A vacuum pump stands on four M8 screws driven up from below. Three enter its body; the fourth position is covered by the drive housing. Design the part that carries this fourth foot through the housing.
- Heights are from the base plane, in which all four feet must lie.
- Pump body: aluminium, with a flat face at 39 mm and an M8 thread 17 mm deep above it.
- Drive housing: 12.5 mm bore on the same axis, widened to 14.5 mm below a step at 3.5 mm. A foam gasket pushes the housing down, and this part must hold it up at the step.
- The customer's M8 screw reaches up to 12 mm into the part.
- The pump weighs 6.8 kg. In a knock, this foot may take all of it endwise; the other three hold the pump sideways.
- It is fitted last, when only its lower end can be reached.
- Indoor use; 2,000 a year.

The foot's load must go straight to the body, not through a thin housing. So this is a leg, 12 mm in diameter, whose shoulder seats on the body at 39 mm. It is turned from 304 stainless, which is nearly three times as stiff as aluminium and needs no coating.

Above the shoulder, a 6.4 mm neck clears the end of the thread, so the shoulder can seat flat. Then 12.5 mm of M8 follow, about one and a half diameters, because the body's thread is aluminium. The neck is the weakest section, at 32 mm². The pump's weight is 67 N; twenty times that, pulling in a knock, adds 1,340 / 32 = 42 MPa.

The 14 mm head catches the housing's step and ends level with the other feet.

A 5 mm key tightens it, up through the customer's M8 thread into a hexagon socket. Driving the customer's screw turns the pillar in its own tightening direction.

The model, in build123d:

```python
"""Mount pillar."""

from math import radians, tan
from build123d import *

EDGE = 0.4
MOUNT_DEPTH = 12
PILLAR_D = 12
PILLAR_HEAD_D = 14
PILLAR_HEAD = 3.5
PILLAR_STUD, PILLAR_NECK_D, PILLAR_NECK = 15, 6.4, 2.5
BAY_Z = 39
NUT_KEY = 5
SOCKET_DEPTH = 4.5
TAP_DRILL = {3: 2.5, 5: 4.2, 8: 6.8}
RUN_OUT = 3
OVER = Rot(180, 0, 0)


def section(*points):
    """Half the section of a turned piece."""
    with BuildSketch(Plane.XZ) as half:
        Polygon(*[(d / 2, z) for d, z, *_ in points], align=None)
        for d, z, size in (p for p in points if len(p) == 3):
            chamfer(half.vertices().sort_by_distance((d / 2, z))[0], size)
    return half.sketch


def drilled(d, depth, thread=None, tapped=0, point=140):
    """A blind hole down from z = 0, with its thread at the major diameter."""
    mouth = [(d, -tapped), (thread, -tapped), (thread, 0)] if thread else [(d, 0)]
    with BuildPart() as hole:
        revolve(section((0, 0), (0, -depth - d / 2 * tan(radians(90 - point / 2))), (d, -depth), *mouth), Axis.Z)
    return hole.part


def tapped(size, depth, point=140):
    return drilled(TAP_DRILL[size], depth + RUN_OUT, size, depth, point)


neck, top, floor = BAY_Z + PILLAR_NECK, BAY_Z + PILLAR_STUD, MOUNT_DEPTH + RUN_OUT + SOCKET_DEPTH + 1
with BuildPart() as pillar:
    revolve(section((0, 0), (PILLAR_HEAD_D, 0, EDGE), (PILLAR_HEAD_D, PILLAR_HEAD), (PILLAR_D, PILLAR_HEAD), (PILLAR_D, BAY_Z),
                    (PILLAR_NECK_D, BAY_Z), (PILLAR_NECK_D, neck), (8, neck), (8, top, 0.9), (0, top)), Axis.Z)
    add([OVER * tapped(8, MOUNT_DEPTH), OVER * drilled(NUT_KEY + 0.1, floor + 1.5)], mode=Mode.SUBTRACT)
    with BuildSketch():
        RegularPolygon(NUT_KEY / 2, 6, major_radius=False)
    extrude(amount=floor, mode=Mode.SUBTRACT)

result = pillar.part
```
